- Mounts a belt motor on the rear face of a bridge's end block. Datum: that face, x from the block's middle, z from a level 40 mm above its 28 mm bushing bore.
- Free face on the block: x ±18, z −25 to 4. The bore's circlip must stay reachable.
- Motor: NEMA 23, behind, axis at (14, 20). Pilot 38.1, plain holes on a 47.14 square, shaft 8 × 21, 0.9 kg.
- Its pulley is 20 long, centred 11 mm in front of the datum face.
- Belt pull: up to 210 N toward −x.
- Also carries a cable trough, M4 at (22, −18) and (36, −18), and a hose bracket, M4 at (2, 43.5) and (26, 43.5).
- The bridge accelerates at 8 m/s². 300 a year.

The pulley's rear end lies 1 mm in front of the block's face, so every millimetre of plate is lost from the shaft's grip. At 6 thick the shaft still enters the pulley by 21 − 6 − 1 = 14 mm. That thickness also lets the M4 motor screws hold by seven turns.

The plate spans x −15 to 43 and z −24 to 49. Its lower edge ends 2 mm above the bushing bore, so the circlip comes out with the plate in place.

The belt pulls well above the small joint. Two M4 screws at z −12 see 210 × 32 = 6.7 N m of turning, which friction alone shouldn't carry. Two 3 mm pins, 24 apart at z −20, take it instead. The screw heads are sunk 4.5, which leaves only 1.5 mm of metal under them, so their torque must be limited.

The plate is milled in two set-ups, and its 38.2 bore centres the motor.

The model, in build123d:

```python
"""X motor plate. NEMA 23 face on its rear; in the right end block's x and z."""

import math
from build123d import *

Y_SPAN = 390
NEMA23 = (57, 47.14, 38.1)
X_BELT_Z = 20
X_MOTOR_OUT = 14
PLATE_T = 6
MOTOR_PLATE_SCREWS, MOTOR_PLATE_PINS = [(-8, -12), (10, -12)], [(-11, -20), (13, -20)]
TROUGH_SCREW_Z = -18
TROUGH_SCREWS = (-403, -394, 412, 426)
HOSE_BRACKET_SCREWS = [(-12, -5.5), (12, -5.5)]
CLEAR = {2: 2.4, 3: 3.4, 4: 4.5, 5: 5.5, 6: 6.6, 8: 9, 10: 11}
SINK = {3: (6.5, 3.5), 4: (7.5, 4.5), 5: (9.5, 5.5), 6: (11, 6.5)}  # counterbore, depth
CUT = Mode.SUBTRACT
ACROSS = {"X": Plane.YZ, "Y": Plane.XZ, "Z": Plane.XY}  # outlines and spots are (y, z), (x, z) and (x, y)


def across(axis, at):
    """The sketch plane square to an axis, at that coordinate."""
    return ACROSS[axis].offset(-at if axis == "Y" else at)


def outline(corners):
    """A face through corners (u, v) or (u, v, radius)."""
    face = Face(Wire.make_polygon([c[:2] for c in corners]))
    for u, v, radius in (c for c in corners if len(c) == 3):
        face = face.fillet_2d(radius, [min(face.vertices(), key=lambda p: math.hypot(p.X - u, p.Y - v))])
    return face


def oblong(u, v, w, h, radius=0):
    return [(u + a * w / 2, v + b * h / 2, radius)[: 3 if radius else 2] for a, b in ((-1, -1), (1, -1), (1, 1), (-1, 1))]


def prism(axis, corners, start, end, mode=Mode.ADD):
    face = corners if isinstance(corners, Face) else outline(corners)
    extrude(across(axis, start).location * face, amount=end - start, dir=[float(axis == a) for a in "XYZ"], mode=mode)


def rounds(axis, spots, d, start, end, mode=Mode.ADD):
    with Locations(across(axis, (start + end) / 2)), Locations(*[tuple(spot) for spot in spots]):
        Cylinder(d / 2, abs(end - start), mode=mode)


def holes(axis, spots, d, start, end):
    rounds(axis, spots, d, start, end, CUT)


def sunk(axis, spots, m, face, depth):
    """Clearance holes, counterbored for cap screws."""
    holes(axis, spots, CLEAR[m], face, face + depth)
    holes(axis, spots, SINK[m][0], face, face + math.copysign(SINK[m][1], depth))


def square(pitch, u=0, v=0):
    return oblong(u, v, pitch, pitch)


def shifted(spots, u, v):
    return [(u + a, v + b) for a, b in spots]


x, z, half = X_MOTOR_OUT, X_BELT_Z, 29
with BuildPart() as part:
    prism("Y", [(x - half, -24), (x + half, -24), (x + half, z + half), (x - half, z + half)], 0, PLATE_T)
    holes("Y", [(x, z)], NEMA23[2] + 0.1, 0, PLATE_T)
    holes("Y", square(NEMA23[1], x, z) + [(u - Y_SPAN, TROUGH_SCREW_Z) for u in TROUGH_SCREWS[2:]], 4, 0, PLATE_T)
    sunk("Y", MOTOR_PLATE_SCREWS, 4, PLATE_T, -PLATE_T)
    holes("Y", MOTOR_PLATE_PINS, 3, 0, PLATE_T)
    holes("Y", shifted(HOSE_BRACKET_SCREWS, x, z + half), 4, 0, PLATE_T)

result = part.part
```
